- The lowest layer of a liquid bar: it must lay a film on a spinning wafer just ahead of a sound window, right in to the wafer's axis.
- Axes: x along the window's edge, y away from it, z up from the joint with the body above (mm).
- Body: 13 thick, x 2.3 to 144.8, y 0.2 to 19.2. Its channel spans x 5.8 to 141.3, y 4.2 to 16, with a 1.5 cord seal round it; six holes of 9.3 open into it. Each has a gland at its top, 11.3 wide and 2.1 deep, whose 9 x 1.5 O-ring must seal on what passes through.
- Top plate, above the body: sockets 9.4 wide and 2.6 deep over those holes, at y 10.5, from x 12.3 at 24.5 pitch. M6 screws come down through them to z 3 and must clamp all three layers, at about 125 N each.
- Wafer: 9.2 below the joint, 6.7 at the closest; axis at (-0.9, -9.1). The window's face is at z -6.2, its edge rounded to 1.5.
- Up to 3 L/min at 0.5 bar; dilute ammonia, peroxide, 60 °C. Make 120 a year.

Threads under lasting load rule out PTFE, so the plate is milled from ETFE, which creeps much less.

Six posts, 9 mm across, rise 15.3 mm through the body. Each takes 12.3 mm of M6 screw, and the holes are blind, so no screw opens a path to the wafer. The posts end 0.3 mm short of their sockets' floors, so the layers close on each other.

A tongue 1.8 mm high fits the channel with 0.2 mm of play and backs the seal. The plate below it is 3.6 mm thick, which leaves 3.1 mm over the wafer at the closest.

Twenty-two 1 mm jets stand 5.8 mm from the window, spaced at a quarter of the screw pitch and set half a step off the posts' centres, so that none cuts into a post. At 3 L/min they run at 2.8 m/s.

One more 1 mm jet, fed by a blind hole, slants 30° down under the window's tip. It is aimed 4.5 mm from the wafer's axis at the normal height, about 9 mm at the closest, and brushes the window's rounded edge.

CAD program (CadQuery, mm):

```python
"""Nozzle plate. Its posts rise through the channel and take the six screws, which so clamp all three layers"""

import cadquery as cq

EDGE_R, LEAD_IN = 1, 0.3
M6_THREAD = (6, 1, 5)
BODY_X, BODY_Y, BODY_R, BODY_INNER_R = (2.3, 144.8), (0.2, 19.2), 5, 1.5
NOZZLE_T, NOZZLE_INNER_Y = 3.6, 1.2
SCREW_X, SCREW_Y, SCREW_PITCH, SCREW_N = 12.3, 10.5, 24.5, 6
CHANNEL_X = (5.8, 141.3)
CHANNEL_Y = (4.2, 16)
CHANNEL_R = 3
TONGUE_H, TONGUE_PLAY = 1.8, 0.2
POST_D, POST_H, POST_THREAD, POST_DRILLED = 9, 15.3, 13.8, 15.4
JET_D, JET_Y, JETS_PER_PITCH = 1, 5.8, 4
FEED_AT, FEED_D, FEED_Z = (7.4, 6.9), 1.5, -1.4  # a blind hole feeds one slanted jet
JET_BEARING, JET_DIP, JET_SPOT_D, JET_L = 27, 30, 2, 2.6  # which is aimed under the tip at the wafer's centre
SCREWS = [(SCREW_X + i * SCREW_PITCH, SCREW_Y) for i in range(SCREW_N)]
JETS = [(SCREW_X + (i - 0.5) * SCREW_PITCH / JETS_PER_PITCH, JET_Y) for i in range((SCREW_N - 1) * JETS_PER_PITCH + 2)]
CENTRE_JET = cq.Plane(
    cq.Location((*FEED_AT, FEED_Z))
    * cq.Location((0, 0, 0), (0, 0, 1), -JET_BEARING)
    * cq.Location((0, 0, 0), (1, 0, 0), 90 + JET_DIP)
    * cq.Location((0, 0, JET_L))
)


def tapped(body, points, z, size, thread, drilled):
    """Blind threads at the places in use."""
    return (
        body.copyWorkplane(cq.Workplane("XY", origin=(0, 0, z)))
        .pushPoints(points)
        .hole(size[0], thread)
        .pushPoints(points)
        .hole(size[2], drilled)
    )


plate = (
    cq.Workplane("XY", origin=(BODY_X[0], NOZZLE_INNER_Y, -NOZZLE_T))
    .box(BODY_X[1] - BODY_X[0], BODY_Y[1] - NOZZLE_INNER_Y, NOZZLE_T, centered=False)
    .edges("|Z and >Y")
    .fillet(BODY_R)
    .edges("|Z and <Y")
    .fillet(BODY_INNER_R)
    .faces("<Z")
    .edges()
    .fillet(EDGE_R)
)

tongue = (
    cq.Workplane("XY", origin=(sum(CHANNEL_X) / 2, sum(CHANNEL_Y) / 2, 0))
    .rect(CHANNEL_X[1] - CHANNEL_X[0] - 2 * TONGUE_PLAY, CHANNEL_Y[1] - CHANNEL_Y[0] - 2 * TONGUE_PLAY)
    .extrude(TONGUE_H)
    .edges("|Z")
    .fillet(CHANNEL_R - TONGUE_PLAY)
)

posts = cq.Workplane("XY").pushPoints(SCREWS).circle(POST_D / 2).extrude(POST_H)

plate = plate.union(tongue).union(posts).faces(">Z").edges().chamfer(LEAD_IN)
plate = tapped(plate, SCREWS, POST_H, M6_THREAD, POST_THREAD, POST_DRILLED)
plate = (
    plate.copyWorkplane(cq.Workplane("XY", origin=(0, 0, TONGUE_H)))
    .pushPoints(JETS)
    .hole(JET_D)
    .pushPoints([FEED_AT])
    .hole(FEED_D, TONGUE_H - FEED_Z + JET_D / 2)
)

jet = cq.Workplane(CENTRE_JET).circle(JET_D / 2).extrude(-JET_L)
jet_spot = cq.Workplane(CENTRE_JET).circle(JET_SPOT_D / 2).extrude(2 * JET_L)

result = plate.cut(jet).cut(jet_spot)
```
